A heated aluminium block, 290 x 200 and at up to 250 °C, has to sit with its underside 40 above a coated aluminium deck. Design what carries it. With its fittings and tubes it weighs about 17 kg.

Datum is the block's centre. The block has M6 threads in its underside at x ±90, y ±45. The deck has M6 threads at x ±200, y 0. A duct wall crosses at x -165; its opening at deck level is 202 wide and 3 high, and anything going to the left-hand thread must pass through it.

Hot acid may drip on the part. Let less than 100 W reach the deck through it, for a difference of 200 K. Twenty a year.

Heat and acid choose the material. Stainless 304 conducts about 16 W/m K. Two legs 200 wide and 2 thick, with 36 of free height, pass 16 x 0.0008 x 200 / 0.036 = 71 W. Mild steel would pass three times as much, and would rust.

One laser-cut strip, folded four times, makes the whole part: foot, leg, top, leg, foot. The legs stand 310 apart over their outsides, just clear of the block's ends, and the top face lies at 40. The feet run out to x ±215 for the deck screws. At 2 thick and 200 wide, the left foot passes through the duct's opening.

Four holes in the top take the block's screws from below, where the heads have 38 of room. The part is passivated after folding.

The part in build123d (millimetres):

```python
"""Block stand. Its origin lies on the deck, under the block's centre."""

from typing import NamedTuple
from build123d import *

Y = Vector(0, 1, 0)
Z = Vector(0, 0, 1)
ON = (Align.CENTER, Align.CENTER, Align.MIN)
CUT = Mode.SUBTRACT
TAPPING = 4.8
CLEARANCE = {3: 3.4, 4: 4.5, TAPPING: 5.5, 5: 5.5, 6: 6.6, 8: 9, 10: 11}
COUNTERBORE = {3: 6.5, 4: 8, TAPPING: 11, 5: 10, 6: 11, 8: 15, 10: 18}


class Screws(NamedTuple):
    """A set of like screws: thread, length, what lies between head and thread, where the shanks point, and where the heads bear."""

    size: float
    length: float
    grip: float
    way: Vector
    seats: list

    def moved(self, place):
        return self._replace(way=turned(place, self.way), seats=[carried(place, seat) for seat in self.seats])

    def only(self, *which):
        return self._replace(seats=[self.seats[k] for k in which])


def carried(place, point):
    return (place * Pos(*point)).position


def turned(place, way):
    return carried(place, way) - place.position


SKIN = 1.5
GRID = 200
BLOCK_L = 290
BLOCK_W = 200
STAND_H = 40
BLOCK_SCREWS = Screws(6, 12, 2, Z, [(x, y, STAND_H - 2) for x in (-90, 90) for y in (-45, 45)])


def rods(d, starts, way, length, mode=Mode.ADD):
    with Locations(*[Plane(start, z_dir=way) for start in starts]):
        Cylinder(d / 2, length, align=ON, mode=mode)


def holes(d, starts, way, depth):
    rods(d, starts, way, depth, CUT)


def clear(screws, sunk=0):
    """Clearance holes, with a counterbore or an access hole that reaches so far behind the heads."""
    holes(CLEARANCE[screws.size], screws.seats, screws.way, screws.grip)
    if sunk:
        holes(COUNTERBORE[screws.size], screws.seats, -screws.way, sunk)


def fold(plane, path, t=SKIN, rolls=None, radius=None):
    """The section of a folded sheet that lies left of the path. The inside radius is one thickness if none is given; rolls gives a corner another outside radius."""
    path = [Vector(*point) for point in path]
    lefts = [Z.cross((b - a).normalized()) for a, b in zip(path, path[1:])]
    mitres = [lefts[0], *[(a + b) / (1 + a.dot(b)) for a, b in zip(lefts, lefts[1:])], lefts[-1]]
    other = [point + mitre * t for point, mitre in zip(path, mitres)]
    with BuildSketch(plane) as section:
        Polygon(*[(p.X, p.Y) for p in path + other[::-1]], align=None)
        for k in range(1, len(path) - 1):
            outer = (rolls or {}).get(k, (radius or t) + t)
            outside, inside = (path[k], other[k]) if lefts[k - 1].cross(lefts[k]).Z > 0 else (other[k], path[k])
            fillet(section.vertices().sort_by_distance(inside)[0], outer - t)
            fillet(section.vertices().sort_by_distance(outside)[0], outer)
    return section.sketch


def at_y(y):
    return Plane.XZ.offset(-y)


STAND_SCREWS = Screws(6, 12, 2, -Z, [(x, 0, 2) for x in (-GRID, GRID)])

with BuildPart() as stand:
    x = BLOCK_L / 2 + 10
    path = [(-GRID - 15, 0), (2 - x, 0), (2 - x, STAND_H - 2), (x - 2, STAND_H - 2), (x - 2, 0), (GRID + 15, 0)]
    extrude(fold(at_y(-BLOCK_W / 2), path, t=2), BLOCK_W, dir=Y)
    clear(STAND_SCREWS)
    clear(BLOCK_SCREWS)

result = stand.part
```
